One lever in a caster's brake must press on the tyre and lock the swivel together. It hangs on a 4.5 mm cross rivet, between walls 42.4 mm apart.

From the rivet's axis, rearward and up:
- Tyre: 62.5 mm radius, centre at -5, -70.5; tread 22 mm wide.
- Swivel ring: axis at -46, underside at +3.8, 1.9 mm thick. Gaps 5.4 mm wide, every 22.5 degrees, run from 23.5 mm radius to its edge at 28.5.
- Pedal: 36 mm wide, with pivot tabs 4 x 1.9 mm in section at +36.5, -6.7. It pushes that point down until the lever has turned 13 degrees.
- Return spring: 1.4 mm wire hooks at +14.4, -0.2, which push the lever up.
- Roof: at +7.0, sloping down to +0.4 above the pedal pivot.

Press a new tyre with 200 N or more, and still press after 1 mm of wear. If no gap faces the lock, the pedal must still go down. Released, clear the tyre by 2 mm. Lock load: 1,000 N sideways. 200,000 a year.

Wear rules out a rigid shoe, so the lever is stiff in front and springy behind. A pressed pan carries two teeth, 4.2 mm wide and 10 mm apart, that straddle one tooth of the ring. A tongue cut free from the pan's floor carries a shoe with two ridges.

The tongue is 19 mm wide and 1.9 thick. At 235 N, some 30 mm from its root, it sees 235 x 30/11.4 = 620 MPa. That calls for C45, formed soft, then hardened and tempered to about 47 HRC.

The rivet holes are slots, 1.9 mm long between centres. When the teeth meet no gap, the front stays down and the tongue stores the push until they drop in.

Two arms, 1 mm clear of each wall, end in closed 4.6 mm eyes for the pedal tabs and have 2.3 mm holes for the spring. The floor clears the tyre by 2.0 mm. Slots and eyes are pierced through both arms after forming, so they line up.

CAD program (CadQuery, mm):

```python
"""Rocker."""

import math

import cadquery as cq

FORK_T = 2.28
BUSH_L = 42
LEG_PLAY = 0.2  # a side, to slide the wheel in; the axle nut draws the legs onto the bush
LEG_Y = BUSH_L / 2 + LEG_PLAY + FORK_T
RIVET_HOLE = 4.7
ROCKER_T = 1.9
ROCKER_BEND = 2.85
ROCKER_PLAY = 1
FLOAT = 1.9
FLOAT_ANGLE = 75
NOSE_X, NOSE_R, NOSE_FLARE, FLOOR_Z, PAN_X, RIM_Z = -22, 7, 1.1, -6, 8, -1.5
TOOTH_W, TOOTH_PITCH, TOOTH_Z = 4.2, 10, 1.3
ROOT_X = -7
TONGUE_Y = 9.5
PAN_Y = 15
SHOE_Y = 11
KNUCKLE_X, KNUCKLE_Z, EYE_D, EAR_R, SEAT_D = 36.5, -6.7, 4.6, 4.4, 2.3
ARM_Y, MID_R, MID_Z = LEG_Y - FORK_T - ROCKER_PLAY, ROCKER_BEND + ROCKER_T / 2, FLOOR_Z + ROCKER_T / 2
WALL_Z = FLOOR_Z + ROCKER_T + ROCKER_BEND
TONGUE = [(ROOT_X, MID_Z), (12, MID_Z, MID_R), (16.8, -8.9, MID_R), (22, -8.7, MID_R), (26, -13.5, MID_R), (37, -9)]
RELIEF = [(40, PAN_Y), (ROOT_X, PAN_Y, 2.7), (ROOT_X, TONGUE_Y, 2.7), (6, TONGUE_Y, 6), (11, SHOE_Y, 6), (28, SHOE_Y, 4), (34.6, 7.7, 1), (34.6, 0), (40, 0)]
EAR_X, EAR_Z = KNUCKLE_X + EAR_R, KNUCKLE_Z + EAR_R
ROCKER_SIDE = [(NOSE_X - 1, FLOOR_Z - 1), (5, FLOOR_Z - 1), (5, WALL_Z, 2.5), (9.5, WALL_Z, 3), (24, -9, 10), (EAR_X, EAR_Z - 2 * EAR_R - 0.6, 4.2),
               (EAR_X, EAR_Z, 4.2), (24.5, EAR_Z, 3), (19, 2.4, 5), (0, 6.2, 8), (-12, 3, 3), (-16, RIM_Z, 2), (-19, RIM_Z, 1), (-19, TOOTH_Z), (NOSE_X - 1, TOOTH_Z)]
WIRE_D = 1.4
COIL_R = 3.25
LEG_L = 14
LEG_DROP = 14
SEAT = (cq.Location((0, 0, 0), (0, 0, 1), -LEG_DROP) * cq.Location((LEG_L, COIL_R - (SEAT_D - WIRE_D) / 2, 0))).toTuple()[0]


def outline(workplane, corners):
    """A closed line through the corners (x, y[, radius]), each rounded to its radius."""
    line = workplane
    for i, (x, y, *radius) in enumerate(corners):
        corner = cq.Vector(x, y)
        to_last = (cq.Vector(*corners[i - 1][:2]) - corner).normalized()
        to_next = (cq.Vector(*corners[(i + 1) % len(corners)][:2]) - corner).normalized()
        half_angle = to_last.getAngle(to_next) / 2
        r = radius[0] if radius else 0
        start = corner + to_last * (r / math.tan(half_angle))
        line = line.lineTo(start.x, start.y) if i else line.moveTo(start.x, start.y)
        if r:
            middle = corner + (to_last + to_next).normalized() * (r / math.sin(half_angle) - r)
            end = corner + to_next * (r / math.tan(half_angle))
            line = line.threePointArc((middle.x, middle.y), (end.x, end.y))
    return line.close()


def strip(corners, width):
    """The corners of a strip of this width, with the given corners along its middle."""
    points = [cq.Vector(*c[:2]) for c in corners]
    ways = [(b - a).normalized() for a, b in zip(points, points[1:])]
    left, right = [], []
    for (x, y, *radius), before, after in zip(corners, ways[:1] + ways, ways + ways[-1:]):
        along = (before + after).normalized()
        reach = width / 2 / along.dot(after)
        bend = math.copysign(width / 2, before.cross(after).z)
        left.append((x - along.y * reach, y + along.x * reach, *[r - bend for r in radius]))
        right.append((x + along.y * reach, y - along.x * reach, *[r + bend for r in radius]))
    return left + right[::-1]


def both_sides(half):
    return [(x, -y, *radius) for x, y, *radius in half] + half[::-1]


def pan_form(inset):
    """The pressed front of the rocker, solid, so far under its outer face."""
    form = outline(
        cq.Workplane("XY", origin=(0, 0, FLOOR_Z + inset)),
        both_sides([(NOSE_X, ARM_Y + NOSE_FLARE, NOSE_R), (ROOT_X + 3, ARM_Y, 30), (PAN_X + inset, ARM_Y)]),
    )
    if inset:
        form = form.offset2D(-inset)
    return (
        form.extrude(10 - FLOOR_Z - inset)
        .faces("<Z").edges("not >X").fillet(ROCKER_BEND + ROCKER_T - inset)
    )


# Pan and arms
arms = (
    cq.Workplane("XY")
    .pushPoints([(PAN_X, side * (ARM_Y - ROCKER_T / 2)) for side in (-1, 1)])
    .box(EAR_X, ROCKER_T, 30, centered=(False, True, True))
)
side_form = outline(cq.Workplane("XZ"), ROCKER_SIDE).extrude(LEG_Y, both=True)
rocker = pan_form(0).cut(pan_form(ROCKER_T)).union(arms).intersect(side_form)

# Tongue and shoe, cut free of both
tongue = outline(cq.Workplane("XZ"), strip(TONGUE, ROCKER_T)).extrude(SHOE_Y + 1, both=True)
relief = outline(cq.Workplane("XY"), RELIEF).extrude(20, both=True)
rocker = rocker.union(tongue).cut(relief).cut(relief.mirror("XZ"))

# Two teeth, which straddle one of the swivel ring's
teeth = (
    cq.Workplane("YZ", origin=(NOSE_X, 0, 0))
    .rarray(TOOTH_PITCH, 1, 2, 1)
    .rect(TOOTH_W, 20)
    .extrude(NOSE_R - 2)
)
gaps = (
    cq.Workplane("YZ", origin=(NOSE_X, 0, 0))
    .center(0, RIM_Z + 5)
    .rect(2 * LEG_Y, 10)
    .extrude(NOSE_R - 2)
    .cut(teeth)
    .edges("|X").edges("<Z").fillet(0.8)
)
rocker = rocker.cut(gaps)

# Slots for the rivet, seats for the spring's hooks, eyes for the pedal
rivet_slot = (
    cq.Workplane("XZ")
    .polarArray(FLOAT / 2, FLOAT_ANGLE, 360, 1)
    .slot2D(FLOAT + RIVET_HOLE, RIVET_HOLE)
    .extrude(LEG_Y, both=True)
)
seats = cq.Workplane("XZ").pushPoints([SEAT]).circle(SEAT_D / 2).extrude(LEG_Y, both=True)
eyes = cq.Workplane("XZ").pushPoints([(KNUCKLE_X, KNUCKLE_Z)]).circle(EYE_D / 2).extrude(LEG_Y, both=True)
rocker = rocker.cut(rivet_slot).cut(seats).cut(eyes)

result = rocker
```
